In a spring-applied brake this piece moves 0.12 mm between a magnet and a friction disc. The magnet's poles are rings of 28 to 47 mm and 63 to 73 mm diameter and pull with about 590 N, a flux of some 0.83 mWb. Six springs of 50 N on a 37 mm circle push the other way, onto the disc, whose lining spans 50 to 61.2 mm. Three fixed posts, 6 mm thick, stand on a 68 mm circle at 120 degrees; they guide the piece and take its 2.5 N m. A hub 29 mm across turns inside it. The brake's yearly volume is 20,000, one piece in each.

The piece is a magnetic path first, so it is low-carbon steel, S235. All the flux crosses from inner to outer pole through the plate. At 47 mm diameter the section is π x 47 x 3.8 = 561 mm², which gives about 1.5 T, still short of saturation. A much thinner plate would choke the pull.

At 73 mm it covers the outer pole, except at its three slots. The 30 mm bore clears the turning hub by 0.5 mm all round and still covers nearly the whole inner pole.

Three open slots, 6.2 mm wide, slide on the posts with 0.2 mm of play. They end 30.9 mm from the axis, just outside the lining's 30.6 mm rim, so no friction area is lost. Each post takes 2.5 / (3 x 0.034) = 25 N.

The plate is blanked, then ground on both faces, as a working gap of 0.12 mm leaves no room for a bent or burred plate.

The part in FreeCAD (millimetres):

```python
"""Armature."""

import FreeCAD as App
import Part
from FreeCAD import Vector

YOKE_D = 73
BRAKE_PCD = 68
GUIDE_ANGLE = 60
ARMATURE_T = 3.8
ARMATURE_BORE = 30
SPACER_D = 6
GUIDE_PLAY = 0.2
bore = ARMATURE_BORE
slot_w = SPACER_D + GUIDE_PLAY
thickness = ARMATURE_T

plate = Part.makeCylinder(YOKE_D / 2, thickness)
plate = plate.cut(Part.makeCylinder(bore / 2, thickness))

# Guide slot on +X, round at the inner end and open at the rim
x_in = BRAKE_PCD / 2
x_out = YOKE_D - BRAKE_PCD / 2
r = slot_w / 2
inner_end = Part.Arc(Vector(x_in, r, 0), Vector(x_in - r, 0, 0), Vector(x_in, -r, 0)).toShape()
sides = Part.makePolygon([
    Vector(x_in, -r, 0),
    Vector(x_out, -r, 0),
    Vector(x_out, r, 0),
    Vector(x_in, r, 0),
])
profile = Part.Wire([inner_end] + sides.Edges)
slot = Part.Face(profile).extrude(Vector(0, 0, thickness))

for i in range(3):
    plate = plate.cut(slot.rotated(Vector(0, 0, 0), Vector(0, 0, 1), i * 120))

# Turn the first slot to the guide angle
plate = plate.rotated(Vector(0, 0, 0), Vector(0, 0, 1), GUIDE_ANGLE)

result = plate
Part.show(result)
```
